Please design the pressing half of a belt clamp. A toothed belt, 15 mm wide, lies in a grooved block, and this part holds it down from the smooth side so that the teeth can't climb out.

The block has four M3 threads on a 21 × 21 square, centred on the belt, and its face is 28 × 28. The belt's back stands 1.3 mm above that face on three axes and 0.6 mm on the fourth; one part must suit both. Each screw is tightened to about 150 N. A carriage's underside lies 14 mm from the belt's middle, square to the face, and this part mustn't bear on it. Indoor use with some flux fume. Yearly need: 1,200.

Only a flat face and four holes are needed, so this is a laser-cut blank of DC01, tumbled and zinc plated. Being flat, it suits either belt.

Thickness follows from bending. Two screws on one side pull 300 N at 10.5 mm from the middle, and half the belt presses back at 3.75 mm on average. That makes 2.0 N m in the middle, across a 28 mm wide section. At 2 mm thick the stress is 109 MPa, below the yield of this steel.

The outline is 28 along the belt, as long as the block, so all its grooves are covered. Across the belt it is 27.5, which leaves 0.25 mm to the carriage when the plate is centred. The 3.4 mm holes give the M3 screws normal clearance, and the corners are rounded by 2. That clearance lets the plate shift by 0.2 mm, which leaves only 0.05 mm to the carriage, and the cutting tolerance can use that up. So the plate must be pushed away from the carriage's side while its screws are tightened.

CAD program (build123d, mm):

```python
"""Belt plate."""

from build123d import *

CLEAR = {3: 3.4, 4: 4.5, 5: 5.5, 6: 6.6, 8: 9}


def grid(us, vs):
    return [(u, v) for u in us for v in vs]


def pair(half, middle=0):
    return (middle - half, middle + half)


CLAMP_L = 28
CLAMP_PLATE = 2
CLAMP_SCREWS = grid(pair(10.5), pair(10.5))
CUT = Mode.SUBTRACT

with BuildPart() as plate:
    with BuildSketch():
        RectangleRounded(CLAMP_L, 27.5, 2)
        with Locations(*CLAMP_SCREWS):
            Circle(CLEAR[3] / 2, mode=CUT)
    extrude(amount=CLAMP_PLATE)

result = plate.part
```
